- Links a powered ankle shaft to the foot tray beside it. Datum: the ankle axis; y backward, z up.
- Shaft: enters from outboard with a 13.96 mm square, 14.5 mm long. A screw with an 18 mm washer draws the arm on.
- Tray: its 5 mm side wall lies on the inboard face. It has holes for three M6 screws at y -30, -10 and 10, z -52, and for two 8 mm coiled pins at y -36 and 12, z -67.
- Stop pin: 15.96 mm, bonded in at z -34.
- A round guard is held on the outboard face by two M3 screws at y ±14, z -18.
- Loads: 110 N m about the axis, reversing at each step; 800 N downward, 65 mm inboard of the arm.
- 60 a year.

The torque reverses with every step, so the square must not wear loose. At 110 N m its flanks see 3 x 110,000 / (14² x 14.5) = 116 MPa at the corners. I choose 7075 for that, as 15 mm plate, half a millimetre more than the square's length, so the washer clamps the arm and not the shaft's end.

The outline is laser-cut: a 40 mm round head that widens to a foot along the tray. The round fits are finished on the mill. The square is wire-cut: a milling cutter would leave its corners round, and the shaft's square would not enter.

Standing on the tray bends the arm sideways: 800 N x 72.5 mm = 58 N m. Beside the square 26 mm of width remain, which gives 60 MPa; beside the stop pin's hole it is less.

The pins, 48 mm apart, carry the torque into the tray with 2.3 kN each. The three screws hold the tray on, also against the standing load: 800 N x 65 mm = 52 N m, over the 24.5 mm from the screws down to the bend of the tray's wall, pulls with 2.1 kN. That is 0.7 kN each, little for an M6. All holes go through, so the arm fits either foot.

CAD program (build123d, mm):

```python
"""Foot arm."""

import math
from build123d import *

ANKLE_STOP_R = 34
ANKLE_STOP_SEAT = 16
ARM_T = 15
ARM_SQUARE = 14
ARM_SCREWS = [(y, -52) for y in (-30, -10, 10)]
ARM_DOWEL = 8
ARM_DOWELS = [(-36, -67), (12, -67)]
ANKLE_GUARD_SCREWS = [(-14, -18), (14, -18)]


def taut(chain, closed):
    """Lines and arcs of a string led anticlockwise round circles; a negative radius turns it the other way."""
    runs = []
    for a, b in zip(chain, chain[1:] + chain[:closed]):
        turn = math.atan2(b[1] - a[1], b[0] - a[0]) - math.acos((a[2] - b[2]) / math.dist(a[:2], b[:2]))
        out = Vector(math.cos(turn), math.sin(turn))
        runs.append(Edge.make_line(Vector(a[:2]) + out * a[2], Vector(b[:2]) + out * b[2]))
    edges = []
    for run, after in zip(runs, runs[1:] + runs[:closed]):
        edges += [run, Edge.make_tangent_arc(run @ 1, run % 1, after @ 0)]
    return edges if closed else edges + runs[-1:]


def outline(chain):
    return Face(Wire(taut(chain, True)))


def pierce(points, d):
    with Locations(*points):
        Circle(d / 2, mode=Mode.SUBTRACT)


(toe, z), (heel, _) = ARM_DOWELS
with BuildPart() as arm:
    with BuildSketch(Plane.YZ):
        add(outline([(0, 0, 20), (toe, z + 8, 10), (toe, z - 2, 10), (heel, z - 2, 10)]))
        Rectangle(ARM_SQUARE, ARM_SQUARE, mode=Mode.SUBTRACT)
        pierce([(0, -ANKLE_STOP_R)], ANKLE_STOP_SEAT)
        pierce(ARM_SCREWS, 6)
        pierce(ARM_DOWELS, ARM_DOWEL)
        pierce(ANKLE_GUARD_SCREWS, 3)
    extrude(amount=ARM_T / 2, both=True)

result = arm.part
```
